Shelves for reference filters are stacked on a post at a pitch of 22, and something must set that pitch and earth each shelf to the next carrier.

On the post's axis, from the bottom of one pitch: a carrier 6 thick, a shelf 2.4 thick, then your part, then the next carrier or the end cap. The post's stem is 15.94 across. The shelf has three plated holes, 1 across, on a radius of 11, each with a gold land round it; your part must press on all three lands. One M5 screw through the cap clamps the whole stack. A key rod of 4 runs parallel to the post, its axis 24.2 away.

Dry, clean air; nothing moves. Eight to a rack, 200 a year.

The length is what the pitch leaves: 22 − 6 − 2.4 = 13.6. All eight are faced to the same length, because their errors add up along the stack.

I turn it from brass C360. It cuts cleanly, conducts well and needs no coating, so both end faces stay bare and make contact.

The bore is 16.1 and slides over the stem with 0.16 of play. The outside follows from the plated holes, which reach out to radius 11.5. With 24 across and edges broken by 0.4, the flat face reaches to 11.6, so it spans the holes and presses on the gold round them. The key rod's near side is at 22.2, so there is room all round. A plain sleeve does the job; it has no top or bottom to mix up.

CAD program (CadQuery, mm):

```python
"""Rack spacer. Sets the shelves' pitch and earths them."""

import cadquery as cq

DISC_T = 2.4
RACK_STEM = 16
SHELF_PITCH = 22
CARRIER_T = 6
SPACER_L = SHELF_PITCH - CARRIER_T - DISC_T


def tube(bore, outside, length, edge=0.4):
    return (
        cq.Workplane("XY")
        .circle(outside / 2)
        .circle(bore / 2)
        .extrude(length)
        .faces("<Z or >Z")
        .edges()
        .chamfer(edge)
    )


spacer = tube(RACK_STEM + 0.1, 24, SPACER_L)

result = spacer
```
